A pale band across the dark middle cover at each side of a mine robot makes it easier to see by cap lamp, and this part is the band's rear end, glued to a flat facet. Measured along the robot from the body's datum, and upward from its belly, the facet starts at x = −100 mm between heights 128 and 240 mm, and its straight edges fall toward heights 87 and 214 at x = 105; the band's other part begins at x = −37.5, and a visible seam is wanted between the two. The robot's two middle covers are mirror images, it carries no load, and 120 are needed a year in damp, dusty air.

The facet fixes the outline, which leaves thickness, seam and handing to choose. A plain plate of 2 mm is stiff enough to handle and to glue flat, and stands out little enough not to catch.

It runs from x = −100 to −40.5 mm, so the seam is 3 mm wide. Its upper and lower edges follow the facet's, and its corners have a 2 mm radius so that they don't lift or chip.

Both faces are alike, with no chamfer, pin or recess. Turned over, the same piece fits the other side of the robot, so one part number serves both. It is printed flat in ASA, like a cover it would be glued to, and then painted white.

CAD program (build123d, mm):

```python
"""Short band."""

from functools import cache
from build123d import *

COVER_X = (-100, 105)
BAND = ((128, 240), (87, 214))  # lower and upper edge, at the cover's two ends
BAND_SEAM, BAND_T = -39, 2


def outline(*corners, on=Plane.XY):
    """A closed sketch through corners (x, y), or (x, y, r) for a radius; a negative r is a chamfer."""
    if sum(a[0] * b[1] - a[1] * b[0] for a, b in zip(corners, corners[1:] + corners[:1])) < 0:
        corners = corners[::-1]
    with BuildSketch(on) as sketch:
        Polygon(*[c[:2] for c in corners], align=None)
        for x, y, r in (c for c in corners if len(c) == 3 and c[2]):
            (fillet if r > 0 else chamfer)(sketch.vertices().sort_by_distance((x, y, 0))[0], abs(r))
    return sketch.sketch


def band_edge(x, edge):
    """The height of the band's lower (0) or upper (1) edge."""
    return BAND[0][edge] + (BAND[1][edge] - BAND[0][edge]) * (x - COVER_X[0]) / (COVER_X[1] - COVER_X[0])


def band_plate(left, right):
    with BuildPart() as part:
        extrude(outline(*[(x, band_edge(x, edge), 2) for x, edge in ((left, 0), (right, 0), (right, 1), (left, 1))]), BAND_T)
    return part.part


@cache
def make_short_band():
    return band_plate(COVER_X[0], BAND_SEAM - 1.5)


result = make_short_band()
```
